On a pool cleaner, a sensing flap turns on a hollow ASA stub, and something must keep it from sliding off the end. From the stub's end face as datum, the stub is 12.2 mm across there with an 8.4 mm bore that narrows inward by 0.6° a side and runs more than 30 mm deep; the flap's barrel ends 0.3 mm behind that face, with a 12.6 mm bore and an 18 mm outside; and the flap leaves 9 mm free in front, reached past a relief of 7.7 mm radius about the axis. The flap must turn freely, a knock may push it outward with 30 N, the joint is never opened, and 50,000 a year work in chlorinated water.

The head must cover the barrel's 12.6 mm bore and still pass the relief, so it is 15 mm across: 1.2 mm of overlap a side against the barrel, and 0.2 mm to spare on the way in. It is 3.5 mm thick with a rounded edge. It seats on the stub and not on the barrel, so the 0.3 mm gap stays and the flap runs free.

I mould it in ASA, like the stub, so that one adhesive suits both. The shank is 8.3 mm across and 12 mm long, with the bore's own taper. Its glued surface is π × 8.3 × 12 = 310 mm², so 30 N is only 0.1 MPa. A screw would need a thread in the stub and could work loose.

The shank is hollow from its tip up into the head, which keeps the walls near 2 mm and avoids a sink mark. The mould parts under the head and needs no slide.

The part in FreeCAD (millimetres):

```python
"""Flap pin. z = 0 bears on the stub's end."""

import math
import FreeCAD as App
import Part
from FreeCAD import Vector

DRAFT = 0.6
STUB_BORE = 8.4
PIN_HEAD, PIN_LENGTH = (15, 3.5), 12


def slope(length, draft=DRAFT):
    return abs(length) * math.tan(math.radians(draft))


def section(*points):
    """Half section (r, z) of a round piece."""
    corners = [Vector(r, 0, z) for r, z in points]
    return Part.Face(Part.makePolygon(corners + corners[:1]))


(d, height), r = PIN_HEAD, STUB_BORE / 2 - 0.05
tip = r - slope(PIN_LENGTH)
pin = section(
    (0, height), (d / 2 - 0.1, height), (d / 2, 0),  # head
    (r, 0), (tip, 0.5 - PIN_LENGTH), (tip - 0.5, -PIN_LENGTH), (tip - 1.7, -PIN_LENGTH), (tip - 1.9, 1), (0, 1),  # hollow shank
).revolve(Vector(0, 0, 0), Vector(0, 0, 1), 360)

# round the rim of the head
rim = [e for e in pin.Edges if isinstance(e.Curve, Part.Circle) and e.CenterOfMass.z > height - 0.01]
pin = pin.makeFillet(0.8, rim)

result = pin
Part.show(result)
```
